Please design the lid of an oil-filled battery in an underwater robot. The whole battery hangs from it. Positions are from the lid's centre.

Below is a case of 408 × 238 mm with a 368 × 198 mm cavity. It takes sixteen M6 screws at (±196, ±37), (±194, ±109), (±116, ±111) and (±39, ±111) mm. A rubber membrane is bonded under the lid, and the sea must press on it freely over most of its middle. Above, the lid lies flat against the robot's deck plate. Four M6 screws come down through the deck at (±150, ±82) and reach 8 mm below it. The deck is open over ±170 × ±65 mm. In that opening go a 5/8-18 UNF connector at the centre and two M8 × 1 oil valves at (0, ±42).

The load is 42 kg, times three for crane snatch, in sea water. Four a year.

Lying flat under the deck, the lid can have nothing standing up outside the deck's opening. The sixteen case screws are therefore countersunk.

I cut it by laser from 10 mm 6061 plate, then countersink and tap it and hard anodise it, with the threads and countersinks masked. The threads so keep their size, and the hanging screws join the lid's bare metal to the robot's frame, whose zinc anodes then protect it from the sea. The thickness gives the four hanging screws their full 8 mm of thread. With the lid's own 2 kg, each carries 44 × 9.81 × 3 / 4 = 324 N, which is little for an M6.

Two windows of 130 × 126 mm let the sea onto the membrane. They stay inside the deck's opening, and their edges stop 19 mm short of the hanging screws' centre lines, so the load passes through solid plate. Between them a 70 mm bridge takes the connector and both oil valves. The windows' corners have a 25 mm radius.

The part in CadQuery (millimetres):

```python
"""Battery lid."""

import cadquery as cq

CLEAR = {3: 3.4, 4: 4.5, 5: 5.5, 6: 6.6, 8: 9, 10: 11, 12: 13.5}
POWER_PORT = (15.88, 1.41)
OIL_PORT = (8, 1)


def both(points):
    """The points and their mirror images across the X axis."""
    return [(x, side * y) for x, y in points for side in ((-1, 1) if y else (1,))]


def four(points):
    """The points and their mirror images across both axes."""
    return both([(end * x, y) for x, y in points for end in ((-1, 1) if x else (1,))])


BATTERY = (408, 238, 104)
BATTERY_LID_T = 10
BATTERY_LID_HOLES, BATTERY_MOUNT_HOLES, BATTERY_PORT = four([(196, 37), (194, 109), (116, 111), (39, 111)]), four([(150, 82)]), (0, 0)
BATTERY_OIL_PORTS = both([(0, 42)])


def countersink(body, points, d, across=None):
    """Clearance holes for ISO 10642 heads."""
    across = across or 2.24 * d
    return body.pushPoints(points).cskHole(CLEAR[d], across, 90)


def windows(points, length, width, radius):
    return (
        cq.Workplane("XY")
        .pushPoints(points)
        .rect(length, width)
        .extrude(BATTERY_LID_T)
        .edges("|Z")
        .fillet(radius)
    )


lid = (
    cq.Workplane("XY")
    .box(*BATTERY[:2], BATTERY_LID_T, centered=(True, True, False))
    .edges("|Z")
    .fillet(8)
    .cut(windows(four([(100, 0)]), 130, 126, 25))  # the sea presses on the membrane here
    .faces(">Z")
    .workplane(origin=(0, 0, BATTERY_LID_T))
    .pushPoints(BATTERY_MOUNT_HOLES)
    .hole(6)
    .pushPoints([BATTERY_PORT])
    .hole(POWER_PORT[0])
    .pushPoints(BATTERY_OIL_PORTS)
    .hole(OIL_PORT[0])
)
lid = countersink(lid, BATTERY_LID_HOLES, 6)

result = lid
```
